Two distance sensors look forward through the round nose of a pool cleaner. Each needs a surround that holds its window and keeps its view free; 60,000 a year.

Datum: window centre x = z = 0, y = 0 at the window's front face, forward positive.

- The nose is a cylinder of 82 mm radius and 3 mm wall, its axis along x at y = -56, z = -39.5.
- Its opening tapers evenly from 43.3 × 25.3 mm at y = 28 to 28.7 × 17.7 mm at y = -4.5.
- The window's body is 24 × 13 mm. It enters from behind, and its 29 × 18 mm flange bears at y = -4.
- Keep the view free by 11° to each side and 5° up and down from the window's edge.
- Fitted from the front, without reaching inside.
- Sun, chlorinated water, knocks against pool walls.

The view widens forward, so the piece is a funnel: 24.4 × 13.4 mm at the window, opening by about 13° to each side and 7° up and down. Its walls are 2 mm thick and follow the tapered opening with about 0.2 mm of play.

It is visible and stands in the sun, hence ASA. Injection moulding along the line of sight releases both faces of the funnel.

A rim of 41 × 24 mm lies 1 mm proud on the nose. Fitting from the front asks for a snap: one barb, 6 mm wide, on each of the two long walls. The nose is round, so its inner face lies further back at the top than at the bottom, and the two barbs are staggered to match. Each stands 0.55 mm out, with a ramp that leads it through the opening. One slide in the mould forms both catches. The funnel's rear edge gives the window's flange a seat for its bond.

The part in build123d (millimetres):

```python
"""Sensor bezel. Snaps into the nose by a barb on each of the funnel's long walls.

Drawn where it stands in the cleaner: the brief's datum lies at x = 111, y = -212, z = 127.5, and forward is -y."""

import functools
import math
from build123d import *

ADD, CUT, KEEP = Mode.ADD, Mode.SUBTRACT, Mode.INTERSECT
AXLE_Y, AXLE_Z = 156, 88
SHELL_WALL = 3
RAIL_R = 82
EYE_X, EYE_Z, EYE_BACK = 111, 127.5, -208
EYE_BARBS = [(1, -217.5), (-1, -229.8)]  # over and under a bezel's funnel, where it leaves the nose's wall
EYE = (24, 13)


def span(u0, u1, v0, v1, radius=0):
    return [(u0, v0, radius), (u1, v0, radius), (u1, v1, radius), (u0, v1, radius)]


def oblong(width, height, radius=0, at=(0, 0)):
    return span(at[0] - width / 2, at[0] + width / 2, at[1] - height / 2, at[1] + height / 2, radius)


def outline(corners, inset=0.0):
    """A closed wire through corners (u, v) or (u, v, radius), moved inward by inset."""
    if sum(a[0] * b[1] - a[1] * b[0] for a, b in zip(corners, corners[1:] + corners[:1])) < 0:
        corners = corners[::-1]
    points, bends, edges = [Vector(*c[:2]) for c in corners], [], []
    for k, corner in enumerate(corners):
        come, go = (points[k] - points[k - 1]).normalized(), (points[(k + 1) % len(points)] - points[k]).normalized()
        turn, inward = math.atan2(come.cross(go).Z, come.dot(go)), Vector(0, 0, 1).cross(come + go).normalized()
        tip, hand = points[k] + inward * (inset / math.cos(turn / 2)), math.copysign(1, turn)
        radius = max(corner[2] - hand * inset, 0.2) if corner[2:] and corner[2] else 0
        reach = radius * abs(math.tan(turn / 2))
        bends.append((tip - come * reach, tip + inward * (hand * radius * (1 / math.cos(turn / 2) - 1)), tip + go * reach))
    for bend, after in zip(bends, bends[1:] + bends[:1]):
        edges += ([Edge.make_three_point_arc(*bend)] if bend[0] != bend[2] else []) + [Edge.make_line(bend[2], after[0])]
    return Wire(edges)


def drafted(shape, start, end, draft=1.0, plane=Plane.XY, inset=0.0):
    """Corners, or a function that gives a wire for an inset, extruded from start to end; it narrows toward end by the draft."""
    wire = shape if callable(shape) else functools.partial(outline, shape)
    if not draft:
        return Solid.extrude(plane.offset(start) * Face(wire(inset)), plane.z_dir * (end - start))
    return Solid.make_loft([plane.offset(start) * wire(inset), plane.offset(end) * wire(inset + abs(end - start) * math.tan(math.radians(draft)))], ruled=True)


def pad(shape, start, end, draft=1.0, plane=Plane.XY, inset=0.0, mode=ADD):
    """Adds, cuts or keeps a drafted extrusion."""
    add(drafted(shape, start, end, draft, plane, inset), mode=mode)


def cone(d, start, end, draft=1.0, at=(0, 0), plane=Plane.XY):
    base = Plane(plane.from_local_coords((at[0], at[1], start)), plane.x_dir, plane.z_dir * math.copysign(1, end - start))
    height = abs(end - start)
    return Solid.make_cone(d / 2, d / 2 - height * math.tan(math.radians(draft)), height, base) if draft else Solid.make_cylinder(d / 2, height, base)


def eye_funnel(side, wall=0.0):
    """The hollow of a front window; with wall, its outside."""
    return Solid.make_loft([Plane.XZ.offset(-y) * outline(oblong(width, height, radius, (side * EYE_X, EYE_Z)), -wall)
                            for y, width, height, radius in ((-240, 39, 21, 4), (EYE_BACK + 0.5 * (wall != 2), EYE[0] + 0.4, EYE[1] + 0.4, 1.5))], ruled=True)


def nose_barrel(radius):
    return cone(2 * radius, -150, 150, 0, (-AXLE_Y, AXLE_Z), Plane.YZ)


with BuildPart() as rim:
    pad(oblong(41, 24, 5, (EYE_X, EYE_Z)), 215, 240, 0, Plane.XZ)
    add(nose_barrel(RAIL_R), mode=CUT)
with BuildPart() as barbs:
    for way, y in EYE_BARBS:
        box = (eye_funnel(1, 2) & Face(Plane.XZ.offset(-y) * outline(oblong(60, 60, 0, (EYE_X, EYE_Z))))).bounding_box()
        wall = EYE_Z + way * box.size.Z / 2
        pad([(y + along, wall + way * up) for along, up in ((-2, -1), (-2, 0.55), (1.5, 0.55), (4.5, -0.7), (4.5, -1))], EYE_X - 3, EYE_X + 3, 0, Plane.YZ)
    add(nose_barrel(RAIL_R - SHELL_WALL - 0.1), mode=KEEP)
with BuildPart() as bezel:
    add([eye_funnel(1, 2), rim.part, *barbs.part.solids()])
    add(nose_barrel(RAIL_R + 1), mode=KEEP)
    add(eye_funnel(1), mode=CUT)

result = bezel.part
```
